The lever that turns a servo's rotation into a push on a linkage, on a crawler driven through mud, water and rocks.
- Shaft: standard spline of 25 teeth, 5.9 mm across, roots at 5.3, standing 3.7 above the case. Its end has a 0.4 chamfer.
- Screw: M2.5 x 6 pan head, head 5 across, into the shaft's end.
- Linkage pins: 1.5 across. The user wants a choice of lever lengths, the longest at least 17 from the axis.
- Torque: 0.69 N m at stall, both ways.
- No play on the spline, but it must go on and come off by hand tools.
- The arm may not rub on the case.
- One goes in each pack, 50,000 a year.

Glass-filled nylon is stiff enough for the lever and can be moulded with its spline finished, so that no teeth have to be cut.

- The socket is 3.2 deep on a 3.7 spline, so the hub stays 0.5 off the case. Its teeth are 0.02 tight on the flanks and clear at tips and roots, which removes play. At stall they carry about 250 N on 18 mm², or 14 MPa.
- The hub is 5.4 high. Below a 1 mm well for the screw head, 1.2 of nylon remains to be clamped.
- Five 1.6 holes, 2.9 apart, run from 7.7 to 19.3.
- The blade is 1.9 thick and tapers with the bending moment. With 36 N at the last hole, stress near the hub is about 33 MPa.
- A 0.6 blend and two small gussets stiffen the hub's root against knocks from above.

CAD program (CadQuery, mm):

```python
"""Long arm, drawn upside down: z = 0 is its outer face, and the splined hub, which faces the case in use, points up."""

import math
import cadquery as cq

EDGE_R = 0.3
PILOT_FIT = 0.02
SPLINE_TEETH = 25
SPLINE_D = 5.9
SPLINE_ROOT_D, SPLINE_LAND, SPLINE_ROOT_LAND, SPLINE_CHAMFER = 5.3, 0.25, 0.1, 0.4
ARM_HUB_D, ARM_HUB_H, ARM_T, ARM_TIP_R, ARM_BLEND_R = 7.9, 5.4, 1.9, 2.1, 0.6
ARM_FIRST_HOLE, ARM_HOLE_PITCH, ARM_HOLE_D = 7.7, 2.9, 1.6
LONG_ARM_HOLES = 5
LONG_ARM_RINGED = 4
EJECTOR_D, EJECTOR_MARK = 3.2, 0.1  # an ejector sleeve leaves a ring round one hole
ARM_SPLINE_H, ARM_GRIP = 3.2, 0.02  # an arm pushes on tight by the flanks of its teeth
ARM_HEAD_WELL_D, ARM_HEAD_WELL_H, ARM_SCREW_HOLE = 5.2, 1, 2.7
GUSSET_Y, GUSSET_T, GUSSET_END, GUSSET_H = 1.3, 0.8, 5.6, 4


def level(z):
    return cq.Workplane("XY", origin=(0, 0, z))


def polar(r, degrees):
    return (r * math.cos(math.radians(degrees)), r * math.sin(math.radians(degrees)))


def spline_groove(k, wider=0.0, deeper=0.0):
    """The four corners of the groove after tooth k; an arm's tooth is wider at each flank, and stands clear at tip and root."""
    pitch, tip_r, root_r = 360 / SPLINE_TEETH, SPLINE_D / 2, SPLINE_ROOT_D / 2
    mouth, floor = math.pi * tip_r / SPLINE_TEETH - SPLINE_LAND / 2, SPLINE_ROOT_LAND / 2
    slope = (mouth - floor) / (tip_r - root_r)
    more = wider * math.hypot(1, slope) + deeper * slope
    return [polar(r + deeper, (k + 0.5) * pitch + math.degrees(side * (half + more) / (r + deeper)))
            for r, half, side in ((tip_r, mouth, -1), (root_r, floor, -1), (root_r, floor, 1), (tip_r, mouth, 1))]


def blend(x, z, radius):
    """The section of a fillet that stands on a floor at z, against the +X side of a wall at x."""
    mid = radius * (1 - math.sqrt(0.5))
    return (
        cq.Workplane("XZ")
        .moveTo(x - EDGE_R, z)
        .lineTo(x + radius, z)
        .threePointArc((x + mid, z + mid), (x, z + radius))
        .lineTo(x - EDGE_R, z + radius)
        .close()
    )


holes = LONG_ARM_HOLES
ringed = LONG_ARM_RINGED
gussets = True

tip_x = ARM_FIRST_HOLE + (holes - 1) * ARM_HOLE_PITCH
lean = math.degrees(math.acos((ARM_HUB_D / 2 - ARM_TIP_R) / tip_x))
(hub_x, hub_y), (end_x, end_y) = polar(ARM_HUB_D / 2, lean), polar(ARM_TIP_R, lean)


def blade(height):
    return (
        cq.Workplane("XY")
        .moveTo(hub_x, hub_y)
        .threePointArc((-ARM_HUB_D / 2, 0), (hub_x, -hub_y))
        .lineTo(tip_x + end_x, -end_y)
        .threePointArc((tip_x + ARM_TIP_R, 0), (tip_x + end_x, end_y))
        .close()
        .extrude(height)
    )


lever = blade(ARM_T).faces("<Z").edges().fillet(EDGE_R)
hub = (
    level(ARM_T)
    .circle(ARM_HUB_D / 2 - 0.05)
    .extrude(ARM_HUB_H - ARM_T, taper=1)
    .faces(">Z").edges().fillet(0.2)
)
lever = lever.union(hub)

# the hub blends into the blade
hub_blend = blend(ARM_HUB_D / 2 - 0.05, ARM_T, ARM_BLEND_R).revolve(360, (0, 0, 0), (0, 1, 0))
lever = lever.union(hub_blend.intersect(blade(ARM_HUB_H)))

if gussets:
    for y in (-GUSSET_Y, GUSSET_Y):
        lever = lever.union(
            cq.Workplane("XZ", origin=(0, y, 0))
            .polyline([(SPLINE_D / 2, ARM_T), (GUSSET_END, ARM_T), (SPLINE_D / 2, GUSSET_H + 0.5)])
            .close()
            .extrude(GUSSET_T / 2, both=True)
        )

spline = (
    level(ARM_HUB_H)
    .polyline([p for k in range(SPLINE_TEETH) for p in spline_groove(k, ARM_GRIP, PILOT_FIT)])
    .close()
    .extrude(-ARM_SPLINE_H)
)
lever = lever.cut(spline)

# lead-in
lever = lever.cut(
    cq.Workplane(obj=cq.Solid.makeCone(
        SPLINE_D / 2 - SPLINE_CHAMFER, SPLINE_D / 2 + 0.1, SPLINE_CHAMFER,
        pnt=cq.Vector(0, 0, ARM_HUB_H - SPLINE_CHAMFER),
    ))
)

lever = (
    lever.faces("<Z").workplane(origin=(0, 0, 0))
    .cboreHole(ARM_SCREW_HOLE, ARM_HEAD_WELL_D, ARM_HEAD_WELL_H, ARM_HUB_H)
)
lever = (
    lever.copyWorkplane(level(ARM_T))
    .pushPoints([(ARM_FIRST_HOLE + k * ARM_HOLE_PITCH, 0) for k in range(holes)])
    .hole(ARM_HOLE_D, ARM_T)
)
lever = (
    lever.copyWorkplane(level(ARM_T))
    .pushPoints([(ARM_FIRST_HOLE + (ringed - 1) * ARM_HOLE_PITCH, 0)])
    .hole(EJECTOR_D, EJECTOR_MARK)
)

result = lever
```
